Cold R134a vapour leaves a chiller's plate evaporator through this connection, at up to 1.6 l/s in service and up to 10 bar when the machine stands warm. On one side it meets a 14 mm hole in a 3 mm stainless cover, which is vacuum brazed together with the plates behind it; on the other it takes a copper pipe of 15.88 mm outside diameter, square to the cover, which a fitter joins later by torch without disturbing the furnace joints. The cover is afterwards lagged with 10 mm of foam, and we build 300 chillers a year with one such connection each.

Two joints made at different times set the shape. The stub is turned from 316 bar, so it can be brazed to the cover in the same furnace run as the plates. The copper pipe is then silver brazed into its other end.

The pilot, 13.9 mm across and 3 mm long, centres the stub in the cover's hole. Above it a 20 mm collar seats on a ring 3 mm wide. At 10 bar the pipe's end thrust is 1 × 198 mm² = 198 N, which is 1.2 MPa on that ring's 160 mm².

The socket is 16.0 mm across and 8 mm deep, which leaves a thin gap for the filler and 2 mm of wall. Its mouth lies 12 mm from the cover, so the torch works away from the furnace joint and the mouth stays 2 mm clear of the foam.

An 11 mm bore leaves a step for the pipe to stop on and 1.45 mm of wall in the pilot. The vapour passes it at 1.6 l/s / 95 mm² = 17 m/s.

The model, in build123d:

```python
"""Suction stub."""

import math
from collections import namedtuple
from build123d import *

Z = Vector(0, 0, 1)
ORIGIN = Vector(0, 0, 0)
CUT = Mode.SUBTRACT
BREAK = 0.3
LEAD_IN = 0.5
Tube = namedtuple("Tube", "d wall radius")
TUBE_58 = Tube(15.88, 1, 32)
BRAZE_PLAY = 0.1
SOCKET = 8
PLATE_PORT_D = 14
COVER_SHEET = 3
STUB_D = 20
STUB_BORE = 11
STUB_STOP = 4


def frame(at, axis, across=None):
    """A place whose z points along axis, and its x along across."""
    return Plane(origin=at, x_dir=across, z_dir=axis).location


def boss(d, start, end, at=ORIGIN, axis=Z, mode=Mode.ADD):
    """A cylinder from start to end, measured from at along axis."""
    add(Solid.make_cylinder(d / 2, abs(end - start), Plane(Vector(at) + axis * min(start, end), z_dir=axis)), mode=mode)


def bore(d, start, end, at=ORIGIN, axis=Z):
    boss(d, start, end, at, axis, CUT)


def rounded(points, radii):
    """The lines and arcs through points, with a radius for each corner between the ends."""
    points, edges = [Vector(p) for p in points], []
    last = points[0]
    for before, corner, after, radius in zip(points, points[1:], points[2:], radii):
        inward, onward = (corner - before).normalized(), (after - corner).normalized()
        half_turn = math.radians(inward.get_angle(onward)) / 2
        start, end = corner - inward * radius * math.tan(half_turn), corner + onward * radius * math.tan(half_turn)
        if (start - last).length > 1e-6:
            edges.append(Edge.make_line(last, start))
        if radius:
            edges.append(Edge.make_three_point_arc(start, corner + (onward - inward).normalized() * radius * (1 / math.cos(half_turn) - 1), end))
        last = end
    return [*edges, Edge.make_line(last, points[-1])]


def outline_of(points):
    """A face on XY through (x, y) or (x, y, corner radius); the first corner is sharp."""
    return Face(Wire(rounded([p[:2] for p in (*points, points[0])], [p[2] if len(p) > 2 else 0 for p in points[1:]])))


def turned(*profile, place=Location(), mode=Mode.ADD):
    """A profile of (r, z) or (r, z, corner radius), revolved about z."""
    add(place * Solid.revolve(Plane.XZ * outline_of(profile), 360, Axis.Z), mode=mode)


def countersunk(d, depth, mouth, way, lead=BREAK):
    """A bore with a flat floor and a lead-in."""
    turned((0, 0), (d / 2 + lead, 0), (d / 2, lead), (d / 2, depth), (0, depth), place=frame(mouth, way), mode=CUT)


def pilot(d, length, shoulder=0):
    """A spigot under a shoulder, with a lead-in."""
    end = shoulder - length
    turned((0, end), (d / 2 - LEAD_IN, end), (d / 2, end + LEAD_IN), (d / 2, shoulder), (0, shoulder))


def collar(d, start, end):
    """A cylinder whose edge at end is broken."""
    turned((0, start), (d / 2, start), (d / 2, end - math.copysign(BREAK, end - start)), (d / 2 - BREAK, end), (0, end))


def refrigerant_stub(tube):
    pilot(PLATE_PORT_D - BRAZE_PLAY, COVER_SHEET)
    collar(STUB_D, 0, STUB_STOP + SOCKET)
    bore(STUB_BORE, -COVER_SHEET, STUB_STOP)
    countersunk(round(tube.d + BRAZE_PLAY, 1), SOCKET, Z * (STUB_STOP + SOCKET), -Z)


with BuildPart() as part:
    refrigerant_stub(TUBE_58)

result = part.part
```
